Two 120 × 120 × 25 mm fans, with screw holes 105 mm apart, have to draw air from the top of a refrigerator chamber and push it into a duct behind an upright baffle, and this part carries them, closes off the space above the duct and keeps fingers from the blades. The chamber is 508 mm wide; taking its ceiling and the baffle's front face as datums, the baffle's top edge is 156 mm down, screw holes lie in the ceiling 187 mm forward and in the baffle 168 mm down, in both cases at the middle and 240 mm to each side. Bottles stand on a shelf below, so it should take little storage room; the air is damp at 2 to 10 °C, surfaces are wiped with detergent or 70% ethanol, and 3,000 are needed a year.

The housing is one 0.8 mm galvanised sheet, laser-cut, folded and powder-coated against damp. It is 500 mm wide, which leaves 4 mm to each side wall. Left open along the slope and the run back to the baffle, these gaps would come to 4 × 256 mm or about 1,000 mm² at each end, and blown air would escape through them into the chamber. So before the housing is fitted, a 15 × 5 mm strip of self-adhesive closed-cell EPDM foam is stuck along each end, on the fans' side, standing out 5 mm so that it presses on the wall.

The fan panel leans 35° from the vertical, its lower edge towards the back. Compared with an upright panel from the same front line, this gives 155 × 109 / 2 × 500 mm, or 4.2 L, back to the chamber. The slope is 189 mm long, enough for the 120 mm fans.

Each grille is cut into the panel itself, to save a separate guard. Four rings of openings, 7 mm wide, would leave about 5,900 mm² for air, but they wouldn't keep fingers from the blades: these turn about 4.4 mm behind the panel's front, and ISO 13857 asks 20 mm behind slots of this width. The grille therefore has five rings 4 mm wide, with outer radii of 57, 49, 41, 33 and 25 mm, for which 2 mm is enough. That leaves about 4,500 mm², a quarter less, so the airflow has to be measured with it. Diagonal spokes 5 mm wide join the webs, and the closed centre lies in front of the fan's hub, where no air passes.

A 20 mm flange lies against the ceiling. At the bottom, the sheet runs back to the baffle and turns down 22 mm over its face, so one row of screws can hold both.

The model, in CadQuery:

```python
"""Fan housing, placed as in the refrigerator: x from the middle, y back from the cabinet's front face, z up from the floor.

The ceiling is at z = 1481 and the baffle's front face at y = 431.2; BAFFLE_Y is the baffle's rear face.
"""

from math import cos, radians, sin, tan
import cadquery as cq

T = 0.8
LAP = 20
BAFFLE_Y = 432
CEILING = 1481
CLEAR = 4
BAFFLE_HALF = 250  # foam strips close the 4 mm to each side wall
BAFFLE_SCREW_X = 240
HOOD_Y, HOOD_Z, HOOD_TILT, FAN_X, FAN_DOWN, FAN_PITCH = 255, 1325, 35, 127, 100, 105
BOTH = (-1, 1)

FANS = [(s * FAN_X, -FAN_DOWN) for s in BOTH]
FAN_SCREWS = [(x + i * FAN_PITCH / 2, y + j * FAN_PITCH / 2) for x, y in FANS for i in BOTH for j in BOTH]

top, face = CEILING - T, BAFFLE_Y - 2 * T
tilt = radians(HOOD_TILT)
foot = HOOD_Y + (top - HOOD_Z) * tan(tilt)
shift = T * tan(radians(90 - HOOD_TILT) / 2)  # sideways step between the two skins of the sloping sheet

# Sheet bent with an inside radius of one thickness
lower = [(HOOD_Y - LAP, top), (HOOD_Y, top), (foot, HOOD_Z), (face, HOOD_Z), (face, HOOD_Z - 22)]
upper = [(HOOD_Y - LAP, top + T), (HOOD_Y + shift, top + T), (foot + shift, HOOD_Z + T),
         (face + T, HOOD_Z + T), (face + T, HOOD_Z - 22)]
section = cq.Sketch().polygon(lower + upper[::-1] + lower[:1])
for corner, radius in [(lower[1], T), (upper[1], 2 * T),
                       (lower[2], 2 * T), (upper[2], T),
                       (lower[3], T), (upper[3], 2 * T)]:
    section.reset().vertices(cq.selectors.NearestToPointSelector((*corner, 0))).fillet(radius)
section.reset()
part = cq.Workplane("YZ").placeSketch(section).extrude(BAFFLE_HALF, both=True)

# five rings on diagonal spokes; slots 4 mm wide keep fingers from the blades
vents = cq.Sketch().push(FANS)
for r in (57, 49, 41, 33, 25):
    vents.circle(r).circle(r - 4, mode="s")
for angle in (45, -45):
    vents.rect(120, 5, angle=angle, mode="s")
vents.reset()

hood = cq.Plane(origin=(0, HOOD_Y, top), xDir=(1, 0, 0), normal=(0, -cos(tilt), -sin(tilt)))
part = part.cut(cq.Workplane(hood).placeSketch(vents).extrude(2 * T, both=True))
part = part.cut(cq.Workplane(hood).pushPoints(FAN_SCREWS).circle(5.5 / 2).extrude(2 * T, both=True))

hood_screws = (
    cq.Workplane("XY", origin=(0, HOOD_Y - 11, top))
    .rarray(BAFFLE_SCREW_X, 1, 3, 1)
    .circle(CLEAR / 2)
    .extrude(2 * T, both=True)
)
seam_screws = (
    cq.Workplane("XZ", origin=(0, face, HOOD_Z - 12))
    .rarray(BAFFLE_SCREW_X, 1, 3, 1)
    .circle(CLEAR / 2)
    .extrude(2 * T, both=True)
)

result = part.cut(hood_screws).cut(seam_screws)
```
